- Two cables, 10 and 12 mm thick, come from below and bend into the rear end of a robot's hollow forearm tube. The tube rolls ±300°; the cables must slide round its mouth without wear.
- Datum: the tube's rear face, 108 mm across. Inside: bore 88 mm for 44 mm, then a sharp step out to 94 mm, whose face is left as cast.
- Behind: a fixed gear cover surrounds the mouth. Its back lies 44 mm behind the datum, with a conical recess from 120 mm across near the tube to 176 mm at the back. The cables must not touch the recess's edge.
- Nothing may rub on the cover.
- Clear way for the cables: at least 75 mm.
- Fitted last, from behind, without tools.
- Oil mist. Number a year: 1,500.

This is a funnel that turns with the tube and hides the fixed cover's edge. Acetal slides well against cable sheaths and can snap into place, and moulding gives the flared shape in one shot.

The rim is 192 mm across, wider than the 176 mm recess. It stands nearly 4 mm behind the cover, so it turns free. The inside flares out on radii of 23 mm and then 27 mm, and the narrowest way is 81 mm.

A barb 89 mm in diameter passes the 88 mm bore with 0.5 mm of squeeze a side and catches behind the step. A shoulder 92.8 mm across stops on the tube's rear face, which leaves 1.5 mm of play. The step's face is cast and can lie 1 mm off; with only 0.3 mm of play, the barb might then not catch. The liner can shift only backward, away from the cover.

As a closed ring, the barb would not go in by hand. Taking 1 mm off its diameter needs at least 2.4 kN of radial force; on its 12° slope, with friction of 0.2, that is a push of 1 kN. So eight slots, 3 mm wide at the root and 40 mm long from the front end, part it into fingers, which go in with about 60 N. The slots end 15 mm inside the tube, so the mouth that the cables slide round is unbroken.

Barb and shoulder are undercuts between the two ends, so two side slides form the outside. Blades on the mould's front plate form the slots, which widen by 0.3 mm a side toward the front so that the blades draw out. Elsewhere the wall runs from 1.8 mm, where the flare begins, to 3.6 mm near the rim.

CAD program (FreeCAD, mm):

```python
"""Tube liner. z runs forward along the tube's axis; the tube's rear face, the datum, lies at z = -306."""

import math

import FreeCAD as App
import Part
from FreeCAD import Vector


COVER_BACK = -350
TUBE_REAR = -306
LINER_SEAT, LINER_MOUTH, LINER_CATCH, LINER_END = 88, 96, -262, -250.8
LINER_PLAY = 1.5  # the step that the barb catches on is cast, and can lie 1 mm off
FINGERS, SLOT_WIDTH, SLOT_LENGTH, SLOT_DRAFT = 8, 3, 40, 0.3  # the width is at the root; the draft is what each side gains toward the front


def outline(points):
    """A polygon in the XZ plane; a point with a third number is rounded to that radius."""
    corners = [Vector(p[0], 0, p[1]) for p in points]
    arcs, ends = [], []
    for i, p in enumerate(points):
        corner = corners[i]
        if len(p) > 2:
            back = (corners[i - 1] - corner).normalize()
            ahead = (corners[(i + 1) % len(corners)] - corner).normalize()
            half = back.getAngle(ahead) / 2
            reach = p[2] / math.tan(half)
            middle = corner + (back + ahead).normalize() * (p[2] / math.sin(half) - p[2])
            start, end = corner + back * reach, corner + ahead * reach
            arcs.append(Part.Arc(start, middle, end).toShape())
            ends.append((start, end))
        else:
            arcs.append(None)
            ends.append((corner, corner))
    edges = []
    for i, arc in enumerate(arcs):
        if arc:
            edges.append(arc)
        edges.append(Part.LineSegment(ends[i][1], ends[(i + 1) % len(ends)][0]).toShape())
    return Part.Face(Part.Wire(edges))


def liner_form():
    r, rim = LINER_SEAT / 2, COVER_BACK - 7
    catch = LINER_CATCH + LINER_PLAY
    barb = [(r - 1.2, LINER_END), (r + 0.5, catch + 1.7), (r + 0.5, catch), (r - 0.2, catch)]
    shoulder = [(r - 0.2, TUBE_REAR), (r + 2.4, TUBE_REAR), (r + 2.4, TUBE_REAR - 2), (r + 0.2, TUBE_REAR - 3)]
    outside = [*barb, *shoulder, (r + 0.3, -320, 20), (72, rim + 4.5, 24), (LINER_MOUTH, rim + 2.6), (LINER_MOUTH, rim)]
    inside = [(70.6, rim, 27), (r - 2.3, -319, 23), (r - 3.5, LINER_END)]
    return outline(outside + inside).revolve(Vector(0, 0, 0), Vector(0, 0, 1), 360)


def slotted(liner):
    """Parts the barb into fingers, which bend inward as they pass the bore."""
    half, root, front = SLOT_WIDTH / 2, LINER_END - SLOT_LENGTH, LINER_END + 1
    shape = outline([(-half, root, 1), (half, root, 1), (half + SLOT_DRAFT, front), (-half - SLOT_DRAFT, front)])
    slot = shape.translated(Vector(0, LINER_SEAT / 2 - 8, 0)).extrude(Vector(0, 16, 0))
    for i in range(FINGERS):
        liner = liner.cut(slot.rotated(Vector(0, 0, 0), Vector(0, 0, 1), i * 360 / FINGERS))
    return liner


result = slotted(liner_form())
Part.show(result)
```
